The brush of a farm robot hangs on a steel channel, 43 mm wide outside, 36 mm high, 2 mm thick and open at the top. Its ends are open too: the side walls can be bent by a knock, and the cut edges catch on things. Design what ties them together.

- It fits between the side walls, 39 mm apart, and is welded in flush with their top edges and with the channel's end.
- A pressed-in nut, 8.7 mm across, stands on one wall's inside, 9 mm in from the channel's end and 18 mm above its underside. It must stay clear.
- Another nut stands on the channel's floor, 37 mm in from the end.
- Water and litter that fall into the channel must be able to get out.
- 200 a year, in wet dung.

A flat lid would tie only the top edges, and a flat end plate would dam the channel. A small channel turned upside down does better. Its web bridges the top, and its outer leg closes the upper part of the end.

It is folded from 2 mm S235 like the carrier, and is 38.8 mm long across the gap, with 0.1 mm a side for welding. Its 25 mm width puts one leg on each side of the pressed-in nut, the outer one about 2.6 mm clear, and stops well short of the nut in the floor.

The legs are 20 mm high in all, so they end 16 mm above the carrier's underside. That leaves a 14 mm gap over its floor, through which water and litter leave.

CAD program (CadQuery, mm):

```python
"""Carrier end. A short channel, open downward, that bridges the carrier's end.

Drawn upside down: the web's top face lies on z = 0, and the legs point to +z.
"""

import cadquery as cq

SKIN = 2
CARRIER = (514, 43, 36)
CARRIER_END = (25, 20)

width, leg = CARRIER_END
length = 2 * (CARRIER[1] / 2 - SKIN - 0.1)

channel = (
    cq.Workplane("XY")
    .box(width, length, leg, centered=(True, True, False))
    .edges("|Y and <Z")
    .fillet(2 * SKIN)
)

inside = (
    cq.Workplane("XY", origin=(0, 0, SKIN))
    .box(width - 2 * SKIN, length, leg - SKIN, centered=(True, True, False))
    .edges("|Y and <Z")
    .fillet(SKIN)
)

end = channel.cut(inside)

result = end
```
